Each slot of a motor's stator needs insulation between the coil and the steel. There are 24 slots a motor, so 36,000 pieces a year.

The stack is 70 mm long. Measured from the motor's axis, a slot is 8.5 mm wide at radius 51.5, just behind the tooth tips, and widens to 11.2 mm at radius 61.8. It ends in a round bottom of 5.66 mm radius, centred at 62.5. The coil goes in through a 2.5 mm mouth on the bore side, and a separate wedge then closes the slot from inside the liner.

Some coils bend outward over the steel from 4 mm beyond each end of the stack. The winding is tested at 1,500 V to earth, may reach 155 °C, and is varnished at the end. Copper needs the room, so waste none of it.

Aramid paper bears 155 °C, folds, and takes varnish. At 0.25 mm it stands several kilovolts when new, ample for the 1,500 V test, and costs the coil only 0.5 mm of slot width.

The liner is one strip, cut on a steel-rule die and folded hot over a round form. It follows both flanks and the round bottom with 0.02 mm left for varnish. It runs right up to the tooth tips, so the wedge can lap inside it and no bare steel shows between them. The bore side stays open for winding.

It is 76 mm long. The 3 mm that stands out at each end keeps the wires off the stack's sharp edge, and still leaves 1 mm below the point where the coils turn outward.

CAD program (CadQuery, mm):

```python
"""Slot liner."""

import math
import cadquery as cq

SHEET_T = 0.5
SHEETS = 140
STACK_L = SHEET_T * SHEETS
SLOTS = 24
TOOTH_W = 5
SLOT_TOP = 51.5
SLOT_ROUND_AT = 62.5
SLOT_PITCH = 360 / SLOTS
LINER_T = 0.25
LINER_CUFF = 3
VARNISH = 0.02
LINER_TOP = SLOT_TOP + VARNISH


def polar(r, angle):
    return r * math.cos(math.radians(angle)), r * math.sin(math.radians(angle))


def tan(angle):
    return math.tan(math.radians(angle))


def slot_half_width(u, inset):
    return u * tan(SLOT_PITCH / 2) - (TOOTH_W / 2 + inset) / math.cos(math.radians(SLOT_PITCH / 2))


def slot_round(inset):
    return SLOT_ROUND_AT * math.sin(math.radians(SLOT_PITCH / 2)) - TOOTH_W / 2 - inset


def slot_face(inset, top):
    """A slot between parallel teeth, from top out to its round bottom, drawn in by inset."""
    du, dv = polar(slot_round(inset), 90 + SLOT_PITCH / 2)
    a, b, c, d = (top, -slot_half_width(top, inset)), (SLOT_ROUND_AT + du, -dv), (SLOT_ROUND_AT + du, dv), (top, slot_half_width(top, inset))
    return (
        cq.Workplane("XY")
        .moveTo(*a)
        .lineTo(*b)
        .threePointArc((SLOT_ROUND_AT + slot_round(inset), 0), c)
        .lineTo(*d)
        .close()
    )


LINER_L = STACK_L + 2 * LINER_CUFF

liner = (
    slot_face(VARNISH, LINER_TOP)
    .extrude(LINER_L)
    .cut(slot_face(VARNISH + LINER_T, SLOT_TOP).extrude(LINER_L))
)

result = liner
```
